While a servo is being glued to its foot, something must hold its mounting ear in place. This small part does that, and afterwards stays under the screw.

- Ear: plastic, 2.5 mm thick, with a 4.4 mm hole that is slotted open to the ear's edge, 2.5 mm from its axis.
- Foot behind the ear: a drilled seat of 4.3 mm, 3 mm deep, in line with the hole.
- An M3 screw with a 5.7 mm head passes through and clamps the ear.
- The clamping force must go into the ear, not into the bottom of the seat.
- Around the hole's axis there is free room to a radius of 4.2 mm on the ear.
- Sideways play of the ear: 0.1 mm each way at most.
- 120 a year.

It is a hollow dowel with a flange, a plain turning job in free-cutting brass.

The shank is 4.26 mm in diameter. Its play is 0.14 mm in the ear and 0.04 mm in the seat, together 0.09 mm each way. The 3.1 mm bore passes the screw and leaves a wall of 0.58 mm.

The shank is 5 mm long: 2.5 mm through the ear and 2.5 mm into the 3 mm seat. It cannot touch bottom, so the screw clamps the ear through the flange.

The flange is 7 mm across and 0.6 mm thick. It bears on about 19 mm² round the hole, where the bare screw head would have about 9 mm², and it bridges the slot. A 0.3 mm chamfer on the shank's end helps it into the seat.

CAD program (CadQuery, mm):

```python
"""Ear bush. The flange lies on the ear at z = 0; the shank passes through the ear into the foot."""

import cadquery as cq

BUSH_D, BUSH_L, BUSH_BORE, BUSH_FLANGE_D, BUSH_FLANGE_T, BUSH_CHAMFER = 4.26, 5, 3.1, 7, 0.6, 0.3  # hollow dowel through the ear

flange = cq.Workplane("XY").circle(BUSH_FLANGE_D / 2).extrude(BUSH_FLANGE_T)

bush = (
    cq.Workplane("XY")
    .circle(BUSH_D / 2)
    .extrude(-BUSH_L)
    .edges("<Z")
    .chamfer(BUSH_CHAMFER)
    .union(flange)
    .faces(">Z")
    .workplane()
    .hole(BUSH_BORE)
)

result = bush
```
